A breaker's drive shaft lifts each outer pole with a double lever, and we need the side plate, two to a lever and 1200 a year. From the shaft's axis: the plate is fixed round a steel hub of Ø55, and 100 mm out it carries one end of a Ø30 cross-piece that turns slightly in it. The two plates of a lever stand 46 mm apart, with a Ø44 spring between them.

The spring presses on the cross-piece with up to 2570 N, square to the lever, half of it on each plate. The lever swings 10° to each side of level. A guard leaves 138 mm beside the axis and 68 mm below it. It works in a dry cabinet.

Each plate takes 1285 N at 100 mm, or about 130 N m, through a weld. Weldable S355 plate, 8 mm thick and laser-cut, suits that.

The outline is drawn taut round two circles: 40 mm radius at the hub, which leaves 12 mm of metal outside the weld, and 25 mm at the cross-piece, which leaves 10 mm round its hole. Both stay inside the guard over the swing. Just beside the hub the plate is 72 mm deep, so bending is only 1285 × 70/6900 = 13 MPa. The cross-piece presses with 1285/(30 × 8) = 5.4 MPa.

The hub's hole is 55.2 mm, an easy fit for welding. Welding pulls the plates, so the far hole is cut undersize and each pair is bored to 30 mm in line afterwards. Zinc plating follows on the finished lever.

The model, in CadQuery:

```python
"""Phase cheek."""

import math
import cadquery as cq

LINK_T = 8
PHASE_ARM = 100
HUB_D = 55
TRUNNION_D = 30

HUB_R = 40
TRUNNION_R = 25


def polar(radius, angle):
    return radius * math.cos(math.radians(angle)), radius * math.sin(math.radians(angle))


# The outline drawn taut round circles
side = math.degrees(math.acos((HUB_R - TRUNNION_R) / PHASE_ARM))
hub_x, hub_y = polar(HUB_R, side)
end_x, end_y = polar(TRUNNION_R, side)

result = (
    cq.Workplane("XY")
    .moveTo(hub_x, -hub_y)
    .lineTo(PHASE_ARM + end_x, -end_y)
    .threePointArc((PHASE_ARM + TRUNNION_R, 0), (PHASE_ARM + end_x, end_y))
    .lineTo(hub_x, hub_y)
    .threePointArc((-HUB_R, 0), (hub_x, -hub_y))
    .close()
    .extrude(LINK_T)
    .faces(">Z")
    .workplane(origin=(0, 0, 0))
    .hole(HUB_D + 0.2)
    .pushPoints([(PHASE_ARM, 0)])
    .hole(TRUNNION_D)
)
```
